On a toy's remote, each thumb stick needs a cover that closes the case opening round it when centred and carries the thumb cap; two per remote make 400,000 a year. Taking the stick's pivot as origin, it fits a 2.6 mm round lever that ends at 12.5 mm and tilts 25° on each of two axes, and it takes a cemented cap whose 4.9 mm bore spans 12.1 to 14.6 mm. The case leaves a conical room, radius 11.5 mm at height 2.9 narrowing to 9.75 at 6.2, then a straight bore up to 7.0; inside, on a board whose top lies 4.6 mm below the pivot, stands a 12.5 mm square frame up to height 2.4, with blocks on two sides, 8 mm wide, out to 8.45 mm and up to height 2.0. The cover must not pull out, and a thumb may push down with 50 N.

A sphere centred on the pivot keeps its gap to the case at every tilt, so the cover is an ABS dome with an outer radius of 11.2 mm and a 1.1 mm wall. Its inner radius of 10.1 mm clears the frame and its blocks, whose upper corners lie about 9.6 mm from the pivot.

The skirt ends 2.1 mm above the pivot, where the dome is 22 mm across. The 19.5 mm bore of the case therefore holds it in. At 25° on one axis the edge rises to 6.6 mm, still inside the bore; with both axes at their ends it comes out by about 1 mm and shows a slot, while the opposite edge clears the board by only 0.08 mm and a block by only 0.07 mm, which needs a test.

The bore is 0.04 mm tight on the lever, and its floor takes the thumb: 50 / (π × 1.1²) = 13 MPa, if the lever's end has a 0.2 mm bevel. A 4.8 mm stem leaves 0.1 mm for cement, and the cap hides the sprue's mark on top.

The model, in build123d:

```python
"""Stick dome."""

from functools import cache
from math import radians, sin
from build123d import *

DOME_R, STEM_D, STEM_TOP = 11.2, 4.8, 14.6
LEVER_D = 2.6
LEVER_TOP = 12.5
BASE = (Align.CENTER, Align.CENTER, Align.MIN)


@cache
def make_stick_dome():
    """z = 0 is the stick's pivot."""
    skirt, inner = 11, DOME_R - 1.1  # degrees above the pivot
    with BuildPart() as dome:
        with BuildSketch(Plane.XZ):
            Circle(DOME_R)
            Circle(inner, mode=Mode.SUBTRACT)
            Polygon((0, 7), (STEM_D / 2 - 0.05, 7), (STEM_D / 2, inner), (STEM_D / 2, STEM_TOP - 0.3), (STEM_D / 2 - 0.3, STEM_TOP), (0, STEM_TOP), align=None)
            with Locations((0, DOME_R * sin(radians(skirt)))):
                Rectangle(DOME_R, STEM_TOP, align=Align.MIN, mode=Mode.INTERSECT)
        revolve(axis=Axis.Z)
        with Locations((0, 0, 7)):  # 0.04 tight on the lever; the case's bore keeps the dome on it
            Cylinder(LEVER_D / 2 - 0.02, LEVER_TOP - 7, align=BASE, mode=Mode.SUBTRACT)
            Cone(LEVER_D / 2 + 0.3, LEVER_D / 2 - 0.02, 0.4, align=BASE, mode=Mode.SUBTRACT)
    return dome.part


result = make_stick_dome()
```
